Design the plate that closes a generator's welded stand at the top and holds the generator's four bolts. Datum: the stand's middle, x along the shaft, in mm.

- Below: end plates with outer faces at x ±420, 880 wide; two 15 mm walls centred on y ±215.
- Above: a 20 mm machined pad along each side, from y 235 to 445, and x −425 to 425.
- Four M30 bolts come down through clearance holes in the pads at (−325, ±355) and (355, ±355). They reach 26 below the pads and must grip there.
- A short circuit twists the generator with an estimated 40 kN m. Over 710 mm between the bolts, that pulls with 28 kN on each of two bolts.
- Warm air from slots in the generator's floor, x −220 to 250, must pass down between the walls.
- Hands reach the outer edges. Damp house.
- 30 a year.

The bolts decide the thickness. They reach 26 mm into this plate, so 30 mm gives all of that thread a hold and keeps their tips inside. With threads here, nobody has to hold nuts under the plate. Taking half the cylinder as steel, 28,000 / (π × 30 × 26 / 2) = 23 MPa of shear from the short circuit, before tightening is counted.

I cut the plate from S235, 850 × 890 mm. It stands 5 mm over the end plates all round, which gives the welds a ledge. The M30 holes are tapped after the stand is welded and stress-relieved, so that they stay in place.

A window of 600 × 340 mm with 50 mm corners lets the air down. It is longer than the field of slots, and ends 37 mm short of the walls' inner faces, so the plate still rests on both walls.

The outer edges are broken by 0.5 mm, and the stand is painted as a whole.

The part in build123d (millimetres):

```python
"""Plinth top."""

from build123d import *

GENERATOR_X = 2525
EDGE_BREAK = 0.5  # on cut edges that a hand meets
BASE_Y = 445
PLINTH_X = 2510
PLINTH_L = 840
PLINTH_TOP_T = 30
SETBACK = 5  # of the end plates below, from this plate's edges
GENERATOR_BOLT_X = 340
GENERATOR_BOLT_Y = 355
DOWN = (Align.CENTER, Align.CENTER, Align.MAX)
CUT = Mode.SUBTRACT
SIDES = (-1, 1)


def level(points, z):
    return [Pos(x, y, z) for x, y in points]


def rectangle(x0, x1, y0, y1, r=0):
    return [(x0, y0, r), (x1, y0, r), (x1, y1, r), (x0, y1, r)]


def centred(w, h, r=0):
    return rectangle(-w / 2, w / 2, -h / 2, h / 2, r)


def outline(corners):
    """A sketch through corners (x, y) or (x, y, radius)."""
    with BuildSketch(mode=Mode.PRIVATE) as sketch:
        Polygon(*(corner[:2] for corner in corners), align=None)
        for x, y, r in (corner for corner in corners if corner[2:] and corner[2]):
            fillet(sketch.vertices().sort_by_distance((x, y, 0))[0], r)
    return sketch.sketch


def prism(shape, z0, z1, at=(Pos(),), mode=Mode.ADD):
    sketch = outline(shape) if isinstance(shape, list) else shape
    solid = extrude(Pos(0, 0, z0) * sketch, z1 - z0, dir=(0, 0, 1), mode=Mode.PRIVATE)
    with Locations(*at):
        add(solid, mode=mode)


def drill(d, depth, at):
    with Locations(*at):
        Cylinder(d / 2, depth, align=DOWN, mode=CUT)


def plate(shape, t, holes=(), windows=()):
    """A flat plate on z = 0; holes: (diameter, points)."""
    with BuildPart() as part:
        prism(shape, 0, t)
        for window in windows:
            prism(window, 0, t, mode=CUT)
        for d, points in holes:
            drill(d, t, level(points, t))
    return part.part


def rim_edges(part, *heights):
    """The outline of a plate at these heights."""
    return [edge for z in heights for edge in part.faces().filter_by(Plane.XY).filter_by_position(Axis.Z, z - 0.1, z + 0.1)[0].outer_wire().edges()]


GENERATOR_BOLTS = [(GENERATOR_X + i * GENERATOR_BOLT_X, j * GENERATOR_BOLT_Y) for i in SIDES for j in SIDES]
PLINTH_HOLES = [(x - PLINTH_X, y) for x, y in GENERATOR_BOLTS]

with BuildPart() as top:
    add(plate(centred(PLINTH_L + 2 * SETBACK, 2 * BASE_Y), PLINTH_TOP_T, [(30, PLINTH_HOLES)], [centred(600, 340, 50)]))
    chamfer(rim_edges(top, 0, PLINTH_TOP_T), EDGE_BREAK)

result = top.part
```
